This nut closes a spring collet on a cutter's shank, and later pulls the collet out of its seat. Sizes in mm, measured back from the collet's front face at first contact.

- Holder: M50x1.5 outside thread from 14.7 to 33; neck 64.5 across from 36 to 45.5, then a 76 shoulder.
- Collet: head with a 30° a side cone, 32.9 across at 0 and 41 at 7; behind it a groove 36.2 across, from 7 to 11.1.
- The nut travels 4.4 back after contact, while the collet moves 3.6 and shrinks by 1 across.
- The collet clicks in and out by hand; its head may be squeezed 0.6 across.
- Tightened to 175 N·m with a DIN 1810 A 68-75 hook spanner.
- Chips and coolant must be kept from the thread.
- Unbalance under 5 g·mm.
- 2,000 a year; after hardening, only grinding is possible.

Pulling and clicking in ask opposite things of the lip behind the collet's head. I bore it at 40.5 and 1 off-centre: it overlaps the head by 1.25 at one side, yet the head passes with about 0.5 of squeeze. A 0.4 ramp on its front edge helps the collet out again. The lip's back is at 9.6, so 5.1 is free ahead of the holder's mouth for the 4.4 of travel.

The nut is turned from 42CrMo4, then the lip and six slots are milled before hardening. The cone is ground last, running out into a 44 recess. The rim is 75, the largest the spanner takes.

A 65 skirt, 10 deep, covers the neck with 0.25 a side and shields the thread. The off-centre lip leaves 23 g·mm; two 4 holes on its heavy side and the dot that marks it bring this to about 1.

CAD program (CadQuery, mm):

```python
"""Nut."""

from math import radians, tan
import cadquery as cq

BREAK = 0.5
ROOT = 0.5
POINT = 140  # angle at the bottom of drilled holes
THREAD_D = 50
COLLET_D = 41
HEAD_L, HEAD_SLOPE = 7, tan(radians(30))
NUT_D, NUT_L, NUT_FACE_D, NUT_CONE_L, NUT_CHAMFER = 75, 40, 44, 9, 1.5
WRENCH_SLOTS, WRENCH_W, WRENCH_L, WRENCH_FLOOR = 6, 11, 25, 33
DOT_D, DOT_DEPTH, DOT_Z = 2, 1.5, -33  # marks where the lip stands in furthest
SKIRT_D, SKIRT_L = 65, 10  # overlaps the neck and keeps chips from the thread
NUT_RELIEF_D, NUT_RELIEF_W = 50.5, 4
RECESS_D, RECESS_W = 44, 1.5  # room for the rim of the collet's head
LIP_D, LIP_OFFSET, LIP_FRONT, LIP_BACK = 40.5, 1, -7.3, -9.6  # the collet's head clicks through it
RAMP, RAMP_ANGLE = 0.4, 30  # on the lip's front edge: squeezes the head as the collet is tipped out
LIP_STOCK = 0.2  # left in the lip's turned bore for the off-centre cut
BALANCE_D, BALANCE_DEPTH, BALANCE_R, BALANCE_ANGLE = 4, 4, 29, 30  # two holes offset the lip's mass
RAMP_L = RAMP / tan(radians(RAMP_ANGLE))


def head_r(z):
    """Radius of the 30 degree cone of collet and nut."""
    return COLLET_D / 2 - (z + HEAD_L) * HEAD_SLOPE


def drill_tip(d, point=POINT):
    """Length of a drill's point."""
    return d / 2 / tan(radians(point / 2))


def drilled(plane, d, depth, point=POINT):
    """The cutter for a drilled hole, against the plane's normal; depth is that of the full diameter."""
    drill = (
        cq.Workplane("XZ")
        .polyline([(0, 0), (0, -depth - drill_tip(d, point)), (d / 2, -depth), (d / 2, 0)])
        .close()
        .revolve(360, (0, 0, 0), (0, 1, 0))
    )
    return cq.Workplane(obj=drill.val().moved(plane.location))


def slotted(floor, end, width):
    """The cutter for a round-ended slot along the axis of the piece, from its floor outward."""
    return (
        cq.Workplane("YZ", origin=(floor, 0, 0))
        .slot2D(2 * end, width, 90)
        .extrude(width)
        .faces("<X")
        .edges()
        .fillet(ROOT)
    )


rim, skirt, major, floor = NUT_D / 2, SKIRT_D / 2, THREAD_D / 2, SKIRT_L - NUT_L
cone_end, relief_end, lip = LIP_FRONT + RECESS_W, LIP_BACK - NUT_RELIEF_W, LIP_D / 2 - LIP_OFFSET - LIP_STOCK

# Outside, then skirt, thread, relief, lip, recess and cone
nut = (
    cq.Workplane("XZ")
    .polyline([
        (NUT_FACE_D / 2, 0), (rim, -NUT_CONE_L), (rim, NUT_CHAMFER - NUT_L), (rim - NUT_CHAMFER, -NUT_L),
        (skirt + BREAK, -NUT_L), (skirt, BREAK - NUT_L), (skirt, floor), (major, floor),
        (major, relief_end), (NUT_RELIEF_D / 2, relief_end), (NUT_RELIEF_D / 2, LIP_BACK),
        (lip, LIP_BACK), (lip, LIP_FRONT), (RECESS_D / 2, LIP_FRONT), (RECESS_D / 2, cone_end),
        (head_r(cone_end), cone_end), (head_r(-BREAK), -BREAK), (head_r(-BREAK), 0),
    ])
    .close()
    .revolve(360, (0, 0, 0), (0, 1, 0))
    .edges("%CIRCLE")
    .filter(lambda e: abs(e.Center().z - floor) < 1e-4 and abs(e.radius() - skirt) < 1e-4)
    .fillet(ROOT)
)

# The lip's off-centre bore with its ramp, and the holes that balance it
bore = (
    cq.Workplane("XY", origin=(-LIP_OFFSET, 0, LIP_BACK))
    .circle(LIP_D / 2)
    .extrude(LIP_FRONT - LIP_BACK)
)
ramp = cq.Solid.makeCone(
    LIP_D / 2, LIP_D / 2 + RAMP, RAMP_L, cq.Vector(-LIP_OFFSET, 0, LIP_FRONT - RAMP_L), cq.Vector(0, 0, 1)
)
nut = nut.cut(bore).cut(cq.Workplane(obj=ramp))
balance = drilled(cq.Plane(origin=(BALANCE_R, 0, floor), normal=(0, 0, -1)), BALANCE_D, BALANCE_DEPTH)
for angle in (BALANCE_ANGLE, -BALANCE_ANGLE):
    nut = nut.cut(balance.rotate((0, 0, 0), (0, 0, 1), angle))

# Wrench slots and dot
slot = slotted(WRENCH_FLOOR, WRENCH_L, WRENCH_W)
for k in range(WRENCH_SLOTS):
    nut = nut.cut(slot.rotate((0, 0, 0), (0, 0, 1), k * 360 / WRENCH_SLOTS))
nut = nut.cut(drilled(cq.Plane(origin=(rim, 0, DOT_Z), normal=(1, 0, 0)), DOT_D, DOT_DEPTH))

result = nut
```
